Forty-six of these sheets make up most of a 26 mm long stator stack in a wheel motor, 460,000 sheets a year. Round the stack turn 20 magnets whose inner faces lie 38.5 mm from the axis, at up to 350 rpm; inside it sits a carrier rim 41 mm across, with one groove 3.1 mm wide and 0.9 mm deep that has to take the 9 N m of peak torque. The sheet must hold 18 coils, each of 25 turns of 0.85 mm wire wound in place round its own tooth, with insulation between wire and steel.

Ten pole pairs at 350 rpm give 58 Hz, so ordinary 0.5 mm M400-50A is thin enough. A progressive die stamps it from strip that carries bonding varnish.

The outside is 76 mm, which leaves a 0.5 mm air gap. The bore is 41.1 mm, an easy slide over the rim, and a tab 3 mm wide keys each sheet in the groove with 0.1 mm to spare at its tip.

The teeth are 5 mm wide with parallel flanks. A tooth's flux splits in two behind it, so the back needs half that width; it has 2.95 mm. Each slot is about 62 mm² and holds half of two coils, 50 wires or 28 mm² of copper, a fill of 45 per cent that leaves room for insulation. Shoes spread the tooth tips toward the magnets and leave a 2.6 mm mouth for the wire. Slot corners have a 0.4 mm radius.

CAD program (FreeCAD, mm):

```python
"""Stator lamination."""

import FreeCAD as App
import Part
from FreeCAD import Vector
from math import cos, radians, sqrt, tan

TEETH = 18
STATOR_D = 76
STATOR_BORE = 41
SHEET_T = 0.5
TOOTH_W, SLOT_FLOOR, SHOE_ROOT, SHOE_TIP, SLOT_MOUTH, SLOT_R = 5, 23.5, 35.3, 36.8, 2.6, 0.4
STACK_PLAY = 0.1
TAB_W = 3
TAB_H = 0.8
TOOTH_STEP = 360 / TEETH


def slope(degrees):
    return tan(radians(degrees))


def corners(prism, *points):
    """The prism's upright edges that stand at these points."""
    middles = [Vector(x, y, SHEET_T / 2) for x, y in points]
    return [e for e in prism.Edges if any(e.CenterOfMass.distanceToPoint(m) < 1e-4 for m in middles)]


def slot_half_width(u):
    """From the middle of a slot to the tooth's flank, u from the axis."""
    return u * slope(TOOTH_STEP / 2) - TOOTH_W / 2 / cos(radians(TOOTH_STEP / 2))


def slot_outline():
    """A winding slot about +x, as (x, y, corner radius)."""
    half = [(SLOT_FLOOR, slot_half_width(SLOT_FLOOR), SLOT_R), (SHOE_ROOT, slot_half_width(SHOE_ROOT), SLOT_R),
            (SHOE_TIP, SLOT_MOUTH / 2, 0), (STATOR_D / 2 + 0.8, SLOT_MOUTH / 2, 0)]
    return [(x, -y, r) for x, y, r in half] + half[::-1]


def make_bore():
    radius = (STATOR_BORE + STACK_PLAY) / 2
    root = -sqrt(radius ** 2 - (TAB_W / 2) ** 2)
    tip = TAB_H - STATOR_BORE / 2
    start, end = Vector(root, -TAB_W / 2, 0), Vector(root, TAB_W / 2, 0)
    arc = Part.Arc(start, Vector(radius, 0, 0), end).toShape()
    # the tab keys it to the carrier
    tab = Part.makePolygon([end, Vector(tip, TAB_W / 2, 0), Vector(tip, -TAB_W / 2, 0), start])
    return Part.Face(Part.Wire([arc] + tab.Edges)).extrude(Vector(0, 0, SHEET_T))


def make_lamination():
    points = [Vector(x, y, 0) for x, y, r in slot_outline()]
    slot = Part.Face(Part.makePolygon(points + points[:1])).extrude(Vector(0, 0, SHEET_T))
    slot = slot.makeFillet(SLOT_R, corners(slot, *[p[:2] for p in slot_outline() if p[2]]))
    slots = [slot.rotated(Vector(0, 0, 0), Vector(0, 0, 1), i * TOOTH_STEP) for i in range(TEETH)]
    sheet = Part.makeCylinder(STATOR_D / 2, SHEET_T)
    return sheet.cut([make_bore()] + slots)


result = make_lamination()
Part.show(result)
```
